Roller cages beside a gripper's jaw can creep along their grooves. This part keeps them in. Datum: middle of the slider's top, x along the travel, z up.
- Slider: steel, 25.6 long, 12 wide, 8 high, with 0.4 chamfers on its top edges at both ends. A 4 mm pin rises from the middle of its top.
- Grooves: one along each side, centred 2.2 below the top and open at both ends. A plastic cage 19.9 long runs in each, reaching 1.5 mm inside the slider's side face.
- A cage that reaches a groove's end must be pushed back, with a force of a few newtons.
- Room: a fixed roof 0.8 above the slider, fixed walls at y ±6.6, and 0.7 beyond the inner end before the opposite jaw's half begins.
- It must go on and off without tools that could mark the ground grooves.
- Greased, indoors. Needed: 3,000 a year.

With only 0.7 mm free at the slider's inner end and 0.8 mm above it, thin sheet is the obvious form. The stop is one strip of 304 stainless, 0.5 mm thick and 12 mm wide, laser cut and bent into a U. It leaves 0.3 mm under the roof.

Both legs are 8 mm long, the slider's full height, so each closes two groove ends. A cage reaches 1.5 mm inside the slider's side face and meets the leg there. No lug has to stick out toward the fixed walls.

The legs toe in by one degree, about 0.14 mm at the tips. They spring over the slider and press on its ends, with no screw. A 4.3 mm hole drops over the pin and keeps the clip from sliding off sideways. The bends have an inner radius of 0.5 mm and lie over the slider's 0.4 mm chamfers.

The model, in OpenSCAD:

```openscad
// Cage stop. Origin in the middle of the slider's top. A cage that has crept meets a leg and is pushed back into its place.

$fn = 96;
eps = 0.01;

POST_X = 10;
JAW_Y = 12;
SLIDER_H = 8.5;  // over the cage stop
SLIDER_OUT = 6.8;
SLIDER_IN = 9.8;
SLIDER_L = SLIDER_IN + POST_X + SLIDER_OUT;
STOP_T = 0.5;
STOP_R = 0.5;
STOP_HOLE = 4.3;
STOP_TOE = 1;  // each leg toes in by a degree, and presses
STOP_LEG = SLIDER_H - STOP_T;
JAW_L = SLIDER_L - 2 * STOP_T;

top = JAW_L / 2;
tip = JAW_L / 2 - STOP_LEG * tan(STOP_TOE);

// centre of the bend between the top and a leg
bend = [top - STOP_R / tan((90 - STOP_TOE) / 2), -STOP_R];

function arc(r, from, to, n = 24) =
    [for (i = [0:n]) let (a = from + (to - from) * i / n) bend + r * [cos(a), sin(a)]];

// half of the bent strip, from just past the middle to the tip of the leg
module half_profile() {
    polygon(concat(
        [[-eps, 0]],
        arc(STOP_R, 90, -STOP_TOE),
        [[tip, -STOP_LEG],
         [tip + STOP_T * cos(STOP_TOE), -STOP_LEG - STOP_T * sin(STOP_TOE)]],
        arc(STOP_R + STOP_T, -STOP_TOE, 90),
        [[-eps, STOP_T]]
    ));
}

module stop() {
    difference() {
        rotate([90, 0, 0])
            linear_extrude(JAW_Y, center = true) {
                half_profile();
                mirror([1, 0]) half_profile();
            }
        translate([0, 0, -eps])
            cylinder(d = STOP_HOLE, h = STOP_T + 2 * eps);
    }
}

stop();
```
